A router's arm stands on a welded column, and this piece closes the column's front above the saddle plate. Datum: the saddle's upper edge and its back face.

- Rests on the saddle's edge, which is 24.5 thick, and reaches the arm's underside 510 above.
- Covers the front edges of two side plates, each 12 thick and 200.5 over their outsides. These edges lie in the plane of the saddle's back.
- A 12 mm back plate closes the column 329 behind that plane.
- When the machine starts sideways at full force, the inertia of head and arm twists the column with about 4.5 kN m.
- All joints are welded; the whole is annealed afterwards.
- 120 a year.

The load here is twist. Stress is no concern: 4.5 kN m / (2 x 188.5 x 341 x 12) is about 3 MPa in the closed box. Stiffness is.

With this plate the column is a closed tube; without it, a channel. By 4A²t / perimeter for the tube and Σbt³ / 3 for the channel, the closed section is some 370 times stiffer in twist. So the front has no opening at all.

It is a plain rectangle of S355, 200.5 x 510 mm, cut by laser. I make it 12 mm thick like the sides and back, so that no wall is the soft one and all welds take the same settings. It lies over the edges of the sides and flush with their outer faces, and it stands on the saddle, whose 24.5 mm edge leaves room for the weld.

CAD program (FreeCAD, mm):

```python
"""Column front."""

import FreeCAD as App
import Part
from FreeCAD import Vector

GRIND = 0.5  # taken off each guide seat once its weldment has been annealed, and straightened to within 0.3
PLATE_T = 12
SADDLE_Z = (115, 735)
Y_SEAT = 1680
BAR_T = 40 - GRIND
ARM_X = (Y_SEAT + BAR_T, 1930)
ARM_Z = (1245, 1660)
COLUMN_X = (ARM_X[0], 1920)
COLUMN_W = COLUMN_X[1] - COLUMN_X[0]

front = Part.makeBox(COLUMN_W, ARM_Z[0] - SADDLE_Z[1], PLATE_T, Vector(-COLUMN_W / 2, 0, 0))

result = front
Part.show(result)
```
